Staff take a swivelling collar off a surgical sheath after every operation. This part keeps it on in between.

- The sheath's core is 10.94 mm across and ends in a shoulder. Beyond it, an M10 × 0.75 male thread starts at 1.2 mm and ends at 3.9 mm.
- The collar is 13.8 mm across with a 12 mm mouth. Its end lies up to 0.15 mm short of the shoulder, and it must stay free to turn when this part is tight.
- It is tightened to about 0.3 N·m by wet gloved fingers, without tools.
- Tissue and gloves must not catch on it.
- Steam at 134 °C; 1,500 a year.

To leave the collar free, the nut must tighten on the core and not on the collar. Its flat underside lands on the core's shoulder and overhangs the collar's end, so the 0.15 mm of play remains however hard it is turned.

It is 4 mm high, enough to cover the whole male thread, and the thread runs right through, which is easy to tap and to brush. The outside matches the collar at 13.8 mm, stays straight for 0.9 mm and then domes in to 10.8 mm, so nothing catches.

A smooth dome would slip in wet gloves. Forty flutes, up to about 0.3 mm deep, follow its slope. I turn the nut from 303 bar, which machines well, cut the flutes before parting off, and tumble it to take off the burrs.

The model, in build123d:

```python
"""Collar nut."""

from build123d import *

EDGE = 0.2  # broken edges
COLLAR_D = 13.8
NUT_H, NUT_LAND = 4, 0.9
NUT_TOP_D = 10.8  # wide enough for the thread to run through
DOME_IN, DOME_H = (COLLAR_D - NUT_TOP_D) / 2, NUT_H - NUT_LAND
DOME_R = (DOME_IN**2 + DOME_H**2) / (2 * DOME_IN)
FLUTES, FLUTE_D = 40, 1
FLUTE_LOW, FLUTE_TOP = (7.45, 0.5), (6.2, NUT_H)  # radius and height of a flute's centre line
NUT_THREAD = 10

with BuildPart() as nut:
    with BuildSketch(Plane.XZ):
        with BuildLine():
            rim = Polyline((NUT_TOP_D / 2, NUT_H), (NUT_THREAD / 2, NUT_H), (NUT_THREAD / 2, 0),
                           (COLLAR_D / 2 - EDGE, 0), (COLLAR_D / 2, EDGE), (COLLAR_D / 2, NUT_LAND))
            RadiusArc(rim @ 0, rim @ 1, DOME_R)
        make_face()
    revolve(axis=Axis.Z)
    slant = Vector(FLUTE_TOP[0] - FLUTE_LOW[0], 0, FLUTE_TOP[1] - FLUTE_LOW[1])
    with BuildSketch(Plane.XY.offset(FLUTE_LOW[1])), Locations((FLUTE_LOW[0], 0)):
        Circle(FLUTE_D / 2)
    flute = extrude(amount=slant.length, dir=slant, mode=Mode.PRIVATE)
    with PolarLocations(0, FLUTES):
        add(flute, mode=Mode.SUBTRACT)

result = nut.part
```
